The job is the tread of an indoor robot's drive wheel, running on clean dry concrete at up to 2 m/s.

It sits on an aluminium core whose drum is 154 mm in diameter and 50 mm wide. Midway on the drum stands a rim, 175 mm in diameter and 40 mm wide. The outer edges of drum and rim have 0.5 mm chamfers. The axle is 95 mm above the floor. A fixed plastic surround leaves a round opening of 195 mm, and the tread may not pass the drum's end faces.

Each wheel carries 2 kN and pulls up to 1 kN. The robot turns on the spot under load, which scrubs the tread sideways. It must not mark the floor or creep on the core. Quantity: 600 a year.

The axle height fixes the outside at 190 mm, which leaves 2.5 mm to the surround all round. Over the rim that makes 7.5 mm of tread.

A polyurethane of 92 Shore A resists scrubbing, leaves no marks and carries the load without squashing much in so thin a layer. It is injection-moulded straight onto the blasted and primed core, so there is no fit to slip. The pull goes into the rim close to where the tread meets the floor. Under 2 kN the tread squashes about 0.5 mm, which makes a patch some 20 mm long. On the rim's face there, 1 kN spreads over 20 × 40 mm, or about 1.25 MPa of shear, and a sound bond on primed metal holds several times that.

The tread also runs 4 mm thick down both flanks of the rim to the drum. When the wheel scrubs sideways, a flank bears on metal and the bond isn't peeled.

At 48 mm wide it stops 1 mm short of each end of the drum, which leaves a bare metal band. The drum's chamfer takes half of it, so the mould closes on the other 0.5 mm and on the drum's end faces. The outer edges have a 4 mm radius. The mould parts at the middle of the tread, and the gate is on the inboard flank, off the running face.

The model, in build123d:

```python
"""Tyre. The axle lies along z, and the drum's inboard end is at z = 0."""

from build123d import *

LEAD_IN = 0.5
WHEEL_D = 190
WHEEL_W = 50
TYRE_SET_BACK, TYRE_R = 1, 4
CORE_D = 154
CORE_RIM_D, CORE_RIM_W = 175, 40  # the tread is moulded round this rim and down both its flanks


def rims(builder, *diameters):
    """The round edges of those diameters."""
    return [edge for edge in builder.edges().filter_by(GeomType.CIRCLE) if any(abs(2 * edge.radius - d) < 0.001 for d in diameters)]


def core_rim():
    with BuildPart() as rim:
        with Locations((0, 0, WHEEL_W / 2)):
            Cylinder(CORE_RIM_D / 2, CORE_RIM_W)
        chamfer(rims(rim, CORE_RIM_D), LEAD_IN)
        Hole(CORE_D / 2)
    return rim.part


with BuildPart() as tyre:
    with Locations((0, 0, WHEEL_W / 2)):
        Cylinder(WHEEL_D / 2, WHEEL_W - 2 * TYRE_SET_BACK)
    fillet(rims(tyre, WHEEL_D), TYRE_R)
    Hole(CORE_D / 2)
    add(core_rim(), mode=Mode.SUBTRACT)

result = tyre.part
```
